Please design the back wall of a 4U RF unit, 600 a year. Origin: centre of the outer face, x to the right seen from inside, y up, mm.

Covers lie at y ±83.9, side walls at x ±208.5. Their M4 screws enter 10.5 forward of the outer face: top x ±50.8 and ±152.4, bottom x ±60 and ±160, each side y ±45. A 16 thick deck at mid-height leaves 3.5 beside each wall, 25 deep.

It carries:
- breaker (70, 44): opening 50 x 24, M3 on 38 x 42
- D-sub (160, 58): opening 42.5 x 11.5, locks 47.04 apart
- coaxial jack (110, −40): 12 bore, M3 on 24.7 square
- M25 gland (−60, 46)
- pressed M5 earth stud (−135, 46)
- M24 water spigots (±175, −2.85); the deck takes their torque

Cooling air enters below the deck: 2,800 mm² free, no hole over 5. Seams must conduct.

The panel has to carry connectors and also join four neighbours, so I make it a shallow pan: 2 mm 5052 sheet, laser cut and bent, 417 x 167.8 mm, with a 21 mm flange on every side. At 600 a year a laser does all the holes without a dedicated die.

The flanges give the M4 screws a place: twelve 5.4 mm holes take clinch nuts, since 2 mm of aluminium holds too little thread. The flanges stop 4 mm short of each corner, so the bends don't collide and nothing needs welding. At 2 mm thick, the side flanges fit the 3.5 mm beside the deck.

Air enters through 32 x 8 holes of 4 mm on a 6.35 mm pitch. That is 256 × 12.6 = 3,200 mm², above the 2,800 asked. The gland hole is 25.5 mm and the water holes 25 mm, for clearance. The D-sub's lock holes run into its opening as one slot. A chromate coat keeps the seams conducting.

The part in CadQuery (millimetres):

```python
"""Rear panel."""

import cadquery as cq

BODY_W = 424.5
BODY_H = 170.8
SHEET = 2
COVER_T = 1.5
BEND_R = 2
FLANGE = 21
COVER_PLAY = 0.25
PAN_W, PAN_H = BODY_W - 2 * (COVER_T + COVER_PLAY + SHEET), BODY_H - 2 * COVER_T
COVER_SCREW_X = (-152.4, -50.8, 50.8, 152.4)
FLOOR_SCREW_X = (-160, -60, 60, 160)
CORNER_SCREW_Z = (-45, 45)
VENT_D = 4
VENT_PITCH = 6.35
CLEAR = {3: 3.4, 4: 4.5, 5: 5.5}
CLINCH_HOLE = 5.4
INLET_COUNT, INLET_AT = (32, 8), (-40, -42)
GLAND_AT, GLAND_D, EARTH_AT, EARTH_D = (-60, 46), 25, (-135, 46), 5
BREAKER_AT = (70, 44)
BREAKER_SCREWS = (38, 42)
BREAKER_CUTOUT = (50, 24)
PORT_AT, PORT_PITCH, PORT_CUTOUT, PORT_HOLE = (160, 58), 47.04, (42.5, 11.5), 3.2  # 25-pin D-sub, IEC 60807-3
PORT_EARS = (PORT_PITCH + PORT_HOLE, PORT_HOLE)
JACK_AT, JACK_PITCH, JACK_HOLE = (110, -40), 24.7, 12  # 7-16 jack, IEC 61169-4
PLATE_T = 16
TUBE_D = 10
GROOVE_DEPTH = 10.2
BOND = 0.05
TUBE_LEGS = 6
TUBE_PITCH = 70
TUBE_X, TUBE_Z = (TUBE_LEGS - 1) * TUBE_PITCH / 2, GROOVE_DEPTH - BOND - (TUBE_D + PLATE_T) / 2
SPIGOT_D = 24


def grid(dx, dy, centre=(0, 0)):
    return [(centre[0] + i * dx / 2, centre[1] + j * dy / 2) for i in (-1, 1) for j in (-1, 1)]


def pair(dx, centre=(0, 0)):
    return [(centre[0] + i * dx / 2, centre[1]) for i in (-1, 1)]


REAR_HOLES = {CLEAR[3]: grid(*BREAKER_SCREWS, BREAKER_AT) + grid(JACK_PITCH, JACK_PITCH, JACK_AT),
              EARTH_D: [EARTH_AT], JACK_HOLE: [JACK_AT], SPIGOT_D + 1: pair(2 * TUBE_X, (0, TUBE_Z)), GLAND_D + 0.5: [GLAND_AT]}


def channel(width, leg, length, t):
    """Sheet bent to a U that opens toward +z and runs along y."""
    inside = (
        cq.Workplane("XY", origin=(0, 0, t))
        .box(width - 2 * t, length, leg, centered=(True, True, False))
        .edges("|Y and <Z").fillet(BEND_R)
    )
    return (
        cq.Workplane("XY")
        .box(width, length, leg, centered=(True, True, False))
        .edges("|Y and <Z").fillet(BEND_R + t)
        .cut(inside)
    )


def pan():
    """An end panel with four flanges and their nut holes."""
    bends = 2 * (BEND_R + SHEET)
    body = channel(PAN_W, FLANGE, PAN_H - bends, SHEET).union(
        channel(PAN_H, FLANGE, PAN_W - bends, SHEET).rotate((0, 0, 0), (0, 0, 1), 90)
    )
    for y, row in ((PAN_H / 2, COVER_SCREW_X), (SHEET - PAN_H / 2, FLOOR_SCREW_X)):
        body = body.cut(
            cq.Workplane("XZ", origin=(0, y, FLANGE / 2))
            .pushPoints([(x, 0) for x in row])
            .circle(CLINCH_HOLE / 2)
            .extrude(SHEET)
        )
    return body.cut(
        cq.Workplane("YZ", origin=(0, 0, FLANGE / 2))
        .pushPoints([(y, 0) for y in CORNER_SCREW_Z])
        .circle(CLINCH_HOLE / 2)
        .extrude(PAN_W, both=True)
    )


part = (
    pan()
    .cut(cq.Workplane("XY").center(*BREAKER_AT).rect(*BREAKER_CUTOUT).extrude(SHEET))
    .cut(cq.Workplane("XY").center(*PORT_AT).rect(*PORT_CUTOUT).extrude(SHEET))
    .cut(cq.Workplane("XY").center(*PORT_AT).slot2D(*PORT_EARS).extrude(SHEET))
)
for d, at in REAR_HOLES.items():
    part = part.cut(cq.Workplane("XY").pushPoints(at).circle(d / 2).extrude(SHEET))

result = part.cut(
    cq.Workplane("XY")
    .center(*INLET_AT)
    .rarray(VENT_PITCH, VENT_PITCH, *INLET_COUNT)
    .circle(VENT_D / 2)
    .extrude(SHEET)
)
```
